Two posts at a drone's tail carry its satellite antenna. This part holds them in the hull's thin skin. Datum: midway between the posts, at the height of their lower ends; y aft, z up.

1. Posts: aluminium tube, 12 mm outside, 10 mm bore, upright at x = ±8, y = 0. They must come out again from outside the closed hull.
2. A 3 mm cable runs down the post at x = +8 into the hull.
3. Hull skin: 1.2 mm plastic, nearly straight across x. On the middle plane it passes y = 32 at z = -32, y = 19 at z = 3 and y = -13 at z = 25. An opening is cut to suit this part, which is fitted from inside.
4. The antenna head weighs under 80 g, about 100 mm above the datum; hard landings reach 10 g.
5. Rain must not enter: IP54.
6. Yearly need: 100.

The skin slopes steeply here and is too thin to hold a post, so the foot is a solid block, 36 x 26 x 27 mm, that passes through it. A flange 5 mm wide and 1.9 thick follows the skin's inner face, gives the glue its area and stops the block from being pulled out.

In a 10 g landing the head puts about 0.6 N m on the foot. Sockets 25 mm deep turn that into some 24 N at their lower ends and 31 N at their mouths, where the head's sideways push adds to it. They are 12.2 mm across, with a lead-in. A groove of 14.3 mm in each takes a 1.5 mm O-ring, squeezed 23% on the post. Only the right socket is open below, by 10 mm, for the cable.

The rear face stands outside the skin at z = 17, so a set screw in a threaded insert reaches each post from behind.

Sintered PA12 forms the curved flange and the inner grooves without tooling. The sockets are printed upright, and the part is painted.

The model, in CadQuery:

```python
"""Mast foot, drawn in its place in the hull: the brief's datum lies at (0, 203, 472)."""

import math
import cadquery as cq

SIDES = (-1, 1)
CLEAR = {2: 2.4, 2.5: 2.9, 3: 3.4, 4: 4.5}  # clearance holes
LEAD = 0.5  # lead-in chamfer
GLUE = 0.1
INSERT_D = 4
HULL = [(368, -170, 140, 64, 1.6, 3.3), (374, -208, 178, 84, 1.6, 3.3), (385, -230, 203, 98, 1.6, 3.4), (402, -242, 222, 106, 1.85, 3.5),
        (440, -250, 235, 110, 2.0, 3.3), (475, -245, 222, 107, 1.95, 3.5), (497, -235, 190, 102, 1.9, 3.6), (512, -222, 150, 97, 1.9, 3.8),
        (522, -205, 136, 85, 1.95, 3.8), (531, -176, 116, 67, 2.1, 3.4), (538, -135, 82, 44, 2.2, 2.9), (541, -100, 48, 21, 2.2, 2.6)]
WAIST = -55
HULL_WALL = 1.2
MAST_Y, MAST_X, MAST_D, MAST_BORE, MAST_Z = 203, 8, 12, 10, (472, 566)
MAST_FOOT_W, MAST_FOOT_L, MAST_FOOT_Z, MAST_FOOT_BACK, MAST_SCREW_Z = 36, 26, 497, 17, 489
MAST_RING_Z = 480
MAST_GROOVE = (14.3, 2)


def even(rows, count):
    """Rows at even steps, on curves that pass through the given ones and never overshoot them."""
    steps = [math.hypot(b[0] - a[0], b[3] - a[3]) for a, b in zip(rows, rows[1:])]
    rates = [[(v - u) / h for u, v in zip(a, b)] for a, b, h in zip(rows, rows[1:], steps)]
    slopes = [rates[0], *([2 * p * q / (p + q) if p * q > 0 else 0 for p, q in zip(a, b)] for a, b in zip(rates, rates[1:])), rates[-1]]
    out = []
    for i in range(count):
        s, k = i * sum(steps) / (count - 1), 0
        while k < len(steps) - 1 and s > steps[k]:
            s, k = s - steps[k], k + 1
        t, h = s / steps[k], steps[k]
        out.append([(1 + 2 * t) * (1 - t) ** 2 * a + t * (1 - t) ** 2 * h * p + t * t * (3 - 2 * t) * b + t * t * (t - 1) * h * q
                    for a, b, p, q in zip(rows[k], rows[k + 1], slopes[k], slopes[k + 1])])
    return out


def waterline(row, waist, count=28):
    """Points round one row of a sculpted body, from the tail."""
    _, nose, tail, half, ahead, behind = row
    points = []
    for k in range(count):
        along, across = math.cos(math.tau * k / count), math.sin(math.tau * k / count)
        power, length = (behind, tail - waist) if along > 0 else (ahead, waist - nose)
        reach = (abs(along) ** power + abs(across) ** power) ** (-1 / power)
        points.append((-half * reach * across, waist + length * reach * along))
    return points


def closed_curve(points):
    return cq.Wire.assembleEdges([cq.Edge.makeSpline(points, periodic=True, parameters=list(range(len(points) + 1)))])


def sculpted(rows, waist, inset, count=24):
    """A smooth body through the rows, smaller all round by inset."""
    low, high, rows = rows[0][0], rows[-1][0], even(rows, count)
    first, last = ([2 * a - b for a, b in zip(*pair)] for pair in (rows[:2], rows[:-3:-1]))  # the loft runs a row past each end, and is trimmed
    rings = [[cq.Vector(x, y, row[0]) for x, y in waterline(row, waist)] for row in (first, *rows, last)]

    def moved_in(n, k):
        """A point, inset along the skin's normal; its ring stays level."""
        ring, below, above = rings[n], rings[max(n - 1, 0)], rings[min(n + 1, count + 1)]
        normal = (ring[(k + 1) % len(ring)] - ring[k - 1]).cross(above[k] - below[k]).normalized()
        rise, outward = inset * (1 - 2 * (ring[k].z - low) / (high - low)), cq.Vector(normal.x, normal.y, 0)
        return ring[k] + cq.Vector(0, 0, rise) - outward * ((inset + rise * normal.z) / outward.Length**2)

    body = cq.Solid.makeLoft([closed_curve([moved_in(n, k) for k in range(len(ring))]) for n, ring in enumerate(rings)])
    return cq.Workplane(obj=body).intersect(slab(low + inset, high - inset))


def skin(inset=0):
    return sculpted(HULL, WAIST, inset)


def slab(low, high):
    """All that lies between two levels."""
    return cq.Workplane("XY", origin=(0, 0, low)).box(1200, 1200, high - low, centered=(True, True, False))


MAST_SEALS = [(s * MAST_X, MAST_Y, MAST_RING_Z) for s in SIDES]


def mast_block(grow):
    return (
        cq.Workplane("XY", origin=(0, MAST_Y + MAST_FOOT_BACK - MAST_FOOT_L / 2, MAST_Z[0] - 2 - grow))
        .box(MAST_FOOT_W + 2 * grow, MAST_FOOT_L + 2 * grow, MAST_FOOT_Z - MAST_Z[0] + 2 + 2 * grow, centered=(True, True, False))
        .edges("|Z")
        .fillet(6 + grow)
    )


flange = skin(HULL_WALL + GLUE).cut(skin(HULL_WALL + 2)).intersect(mast_block(5))  # bonded from inside
top = cq.Workplane("XY", origin=(0, MAST_Y, MAST_FOOT_Z))
back = cq.Workplane("ZX", origin=(0, MAST_Y + MAST_FOOT_BACK, MAST_SCREW_Z))
grooves = cq.Workplane("XY").pushPoints(MAST_SEALS).cylinder(MAST_GROOVE[1], MAST_GROOVE[0] / 2)

result = (
    mast_block(0)
    .union(flange)
    .copyWorkplane(top)
    .pushPoints([(s * MAST_X, 0) for s in SIDES])
    .cskHole(MAST_D + 0.2, MAST_D + 0.2 + 2 * LEAD, 90, depth=MAST_FOOT_Z - MAST_Z[0])
    .cut(grooves)
    .copyWorkplane(top)
    .pushPoints([(MAST_X, 0)])
    .hole(MAST_BORE, 30)
    .copyWorkplane(back)
    .pushPoints([(0, s * MAST_X) for s in SIDES])
    .cboreHole(CLEAR[3], INSERT_D, 6, depth=MAST_FOOT_BACK)
)
```
